Cables connect to our resistor bank through a part that is clamped in the stack and reaches out to the front.

- Stack end: a 10 mm rod in a 14 mm sleeve. Your part lies against a ribbon end 24 mm wide, and on most of them a steel ring of 19.4 mm rim diameter presses from the other side. The settled clamp force is 7.5 kN. The thickness there must be 3 mm, to match the washers it replaces.
- Cable end: an M8 bolt with cable lugs for 16 to 35 mm², from the front. The bolt's centre must be at least 50 mm from the rod's, to clear the end plates for a spanner, and at most 70 mm.
- Load: 64 A, and a cable pull of 200 N in any direction.

A second stack stands 60 mm away at up to 660 V; keep 25 mm of air. 12,000 a year.

A flat leaf, 3 mm thick all along, does the job without a bend. I stamp it from S355 strip and zinc plate it.

The bolt hole is 58 mm from the rod. A 200 N pull across the leaf's face bends it where it leaves the ring's rim: 200 × 48.3 / 45 mm³ = 215 MPa. Soft drawing steel might yield there; S355 does not. Pulled sideways, the cable tries to turn the lug with 11.6 N m, and friction on its two faces holds about 2 × 0.15 × 7,500 × 0.0087 = 20 N m. No key is needed, but the bolt must be tightened with two spanners.

The width is 30 mm, which leaves 30 mm to the next stack's lug and 7.5 mm of steel beside the 15 mm rod hole. The leaf ends 10 mm past the centre of the 8.4 mm bolt hole, short enough to clear a cable lug's barrel.

CAD program (CadQuery, mm):

```python
"""Terminal lug. The rod passes at the origin, the bolt along +y."""

import cadquery as cq

STACK_HOLE = 15
MICA_T = 1.5
BACKING_T = 1.5
LUG_T = MICA_T + BACKING_T                          # a tap lug takes the place of a mica and its backing washer
LUG_W, LUG_REACH, LUG_END, LUG_R, LUG_HOLE = 30, 58, 10, 3, 8.4     # the short end clears a cable lug's barrel

lug = (
    cq.Workplane("XY")
    .moveTo(-LUG_W / 2, 0)
    .threePointArc((0, -LUG_W / 2), (LUG_W / 2, 0))
    .lineTo(LUG_W / 2, LUG_REACH + LUG_END)
    .lineTo(-LUG_W / 2, LUG_REACH + LUG_END)
    .close()
    .extrude(LUG_T)
    .edges("|Z and >Y")
    .fillet(LUG_R)
    .faces(">Z")
    .workplane(origin=(0, 0, 0))
    .pushPoints([(0, 0)])
    .hole(STACK_HOLE)
    .pushPoints([(0, LUG_REACH)])
    .hole(LUG_HOLE)
)

result = lug
```
